A welding head hangs on a flat arm beside a robot's wrist. This part joins that arm to the robot's tool flange. The datum is the flange face, with y pointing away from the head.

- Flange, ISO 9409-1-50-4-M6: four M6 threads 9 mm deep on 50 mm, at 45° to y; a 31.5 mm recess 6 mm deep; a 6 mm pin hole, 7 mm deep, at y = 25 mm. The pin is 12 mm long and stays in this part.
- Arm: 40 mm wide, its face 26 mm from the flange. Two M6 screws at y = ±9 mm; a 4 mm dowel and a 4 mm diamond pin, 10 mm long, at x = ±12.5 mm, half in each piece.
- The head must come back to the same place after removal.
- Load: 5 kg, 140 mm out toward the head.
- The flange's screws are fitted before the arm.
- 300 a year.

The robot's face is round and centred by a recess, so I turn the part from 6061-T6, drill and tap it, ream the three pin holes to H7, tumble it and anodise it with those holes plugged.

A spigot of 31.46 mm, 4 mm high, centres it in the recess without reaching the floor. The disc is 61 mm across and 9 mm thick, so an M6 × 16 has 7 mm in the flange's 9 mm deep threads.

Below it a post of 34 mm runs down to the arm. That diameter leaves 3 mm beside the 10 mm screw heads and 2.5 mm of wall outside the pin holes. The two M6 threads for the arm are 12 mm deep.

5 kg at 140 mm hangs 157 mm from the post's far edge, about which the arm would tilt. That pulls about 270 N on the more loaded M6. The pins, not the screws, fix the position. A reamer leaves about the last millimetre of a blind hole undersize. In holes that end where the pins end, the pins would stand that much proud, and the 6 mm one could then touch the bottom of its 7 mm hole and hold the disc off the flange. So the 6 mm hole goes right through the disc, with its pin pressed in to stand 6 mm out, and the 4 mm holes are 6 mm deep, for pins that sit 5 mm in them.

The model, in CadQuery:

```python
"""Head adapter."""

import cadquery as cq

PILOT_PLAY = 0.04  # off a pilot's diameter
LEAD_IN = 0.5
PIN_ROOM = 1  # under a dowel, where the reamer does not reach
M6_CLEAR = 6.6
TOOL_FACE = dict(d=63, pcd=50, recess=31.5, pin=6)  # ISO 9409-1-50-4-M6

HEAD_PIN = (4, 10)  # diameter and length of the dowel and the diamond pin that bring the arm back to its place on the post
ADAPTER_POST = dict(disc=9, d=34, end=-26, screws=9, pins=12.5)

a, f = ADAPTER_POST, TOOL_FACE

disc = (
    cq.Workplane("XY")
    .circle(f["d"] / 2 - 1)
    .extrude(-a["disc"])
    .faces("<Z").edges().chamfer(LEAD_IN)
)
post = (
    cq.Workplane("XY", origin=(0, 0, a["end"]))
    .circle(a["d"] / 2)
    .extrude(-a["disc"] - a["end"])
    .faces("<Z").edges().chamfer(LEAD_IN)
)
pilot = (
    cq.Workplane("XY")
    .circle((f["recess"] - PILOT_PLAY) / 2)
    .extrude(4)
    .faces(">Z").edges().chamfer(LEAD_IN)
)

top = cq.Workplane("XY")
bottom = cq.Workplane("XY", origin=(0, 0, a["end"]))

adapter = (
    disc.union(post).union(pilot)
    .copyWorkplane(top)
    .polarArray(f["pcd"] / 2, 45, 360, 4)
    .hole(M6_CLEAR, a["disc"])
    .copyWorkplane(top)
    .pushPoints([(0, f["pcd"] / 2)])
    .hole(f["pin"], a["disc"])  # right through, for the reamer; the pin is pressed in to stand 6 out
    .copyWorkplane(bottom)
    .pushPoints([(0, -a["screws"]), (0, a["screws"])])
    .circle(3)
    .cutBlind(12)
    .copyWorkplane(bottom)
    .pushPoints([(-a["pins"], 0), (a["pins"], 0)])
    .circle(HEAD_PIN[0] / 2)
    .cutBlind(HEAD_PIN[1] / 2 + PIN_ROOM)
)

result = adapter
```
